Five leads enter a robot's turning forearm through a tube that turns with it. Just behind that tube a fixed cable gland has to grip them, so that the forearm's ±190° of twist never reaches their connectors. The gland has an M25 × 1.5 thread 10 mm long and a 29 mm hexagon, and goes in from the rear, on the tube's axis. The only support is a cast rib above it, with a flat rear face and two M5 threads 37 mm above the axis, 10 mm to each side. The tube's rim turns 7 mm in front of that face. Allow for a 50 N pull on the leads. The space is dry and enclosed, and 300 are made a year.

The gland needs a threaded wall square to its axis, hung from two screws. A flat plate gives this, laser cut from S235, tapped, tumbled and zinc plated.

The thickness is set by the turning tube. The plate lies against the rear of the rib and the gland screws in from behind, so a 5 mm plate lets its 10 mm thread come 5 mm forward of the rib's face. That leaves 2 mm to the tube's rim. With a 3 mm plate the two would touch. Five millimetres also give the M25 × 1.5 thread just over three turns, which is enough for a gland that carries only cables.

The plate is 36 mm wide, a little more than the hexagon's corners, and 62 mm high. A pull of 50 N bends it at the screws with 1.9 N m, or about 18 MPa. The lower corners are rounded at 12 mm.

The part in build123d (millimetres):

```python
"""Gland plate."""

import math
from collections import namedtuple
from build123d import *

CLEARANCE = {3: 3.4, 4: 4.5, 5: 5.5, 6: 6.6, 8: 9, 10: 11}


def corners_of(half_u, half_v, at=(0, 0)):
    return [(at[0] + a * half_u, at[1] + b * half_v) for a, b in ((1, 1), (-1, 1), (-1, -1), (1, -1))]


SMALL_GLAND = 25
MOTOR_PLATE = 5
GLAND_PLATE_SCREWS = [(10, 37), (-10, 37)]


def outline(corners, plane=Plane.XY, lofted=False):
    """A face through corners (u, v, radius); sections of a loft are rounded by cubics."""
    stops = []
    for k, (u, v, r) in enumerate(corners):
        here = Vector(u, v)
        a, b = ((Vector(*corners[n % len(corners)][:2]) - here).normalized() for n in (k - 1, k + 1))
        half = math.radians(a.get_angle(b)) / 2
        stops.append((here + a * r / math.tan(half), here + (a + b).normalized() * (r / math.sin(half) - r), here + b * r / math.tan(half)))
    edges = []
    for corner, (start, middle, end), following in zip(corners, stops, stops[1:] + stops[:1]):
        if (end - start).length > 1e-6:
            corner = Vector(*corner[:2])
            edges.append(Edge.make_bezier(start, start + (corner - start) * 0.55, end + (corner - end) * 0.55, end) if lofted else Edge.make_three_point_arc(start, middle, end))
        edges.append(Edge.make_line(end, following[0]))
    return Face(Wire(edges)).transform_shape(plane.reverse_transform)


def oblong(width, height, upper, lower=None, at=(0, 0)):
    """Corners of a rectangle with its upper and lower corner radius."""
    return [(u, v, upper if v > at[1] or lower is None else lower) for u, v in corners_of(width / 2, height / 2, at)]


Slot = namedtuple("Slot", "name points width top floor")  # along an arc through three points
Blank = namedtuple("Blank", "thickness corners openings holes threads")  # corners: a polygon, a diameter or a Slot
GLAND_PLATE = Blank(MOTOR_PLATE, oblong(36, 62, 4, 12, (0, 12)), [], [(CLEARANCE[5], GLAND_PLATE_SCREWS)], [(SMALL_GLAND, [(0, 0)])])
blank = GLAND_PLATE

with BuildPart() as sheet:
    with BuildSketch():
        if isinstance(blank.corners, list):
            add(outline(blank.corners))
        elif isinstance(blank.corners, Slot):
            SlotArc(Edge.make_three_point_arc(*blank.corners.points), blank.corners.width)
        else:
            Circle(blank.corners / 2)
        for opening in blank.openings:
            add(outline(opening), mode=Mode.SUBTRACT)
        for d, spots in blank.holes + blank.threads:
            with Locations(*spots):
                Circle(d / 2, mode=Mode.SUBTRACT)
    extrude(amount=blank.thickness, dir=(0, 0, 1))

result = sheet.part
```
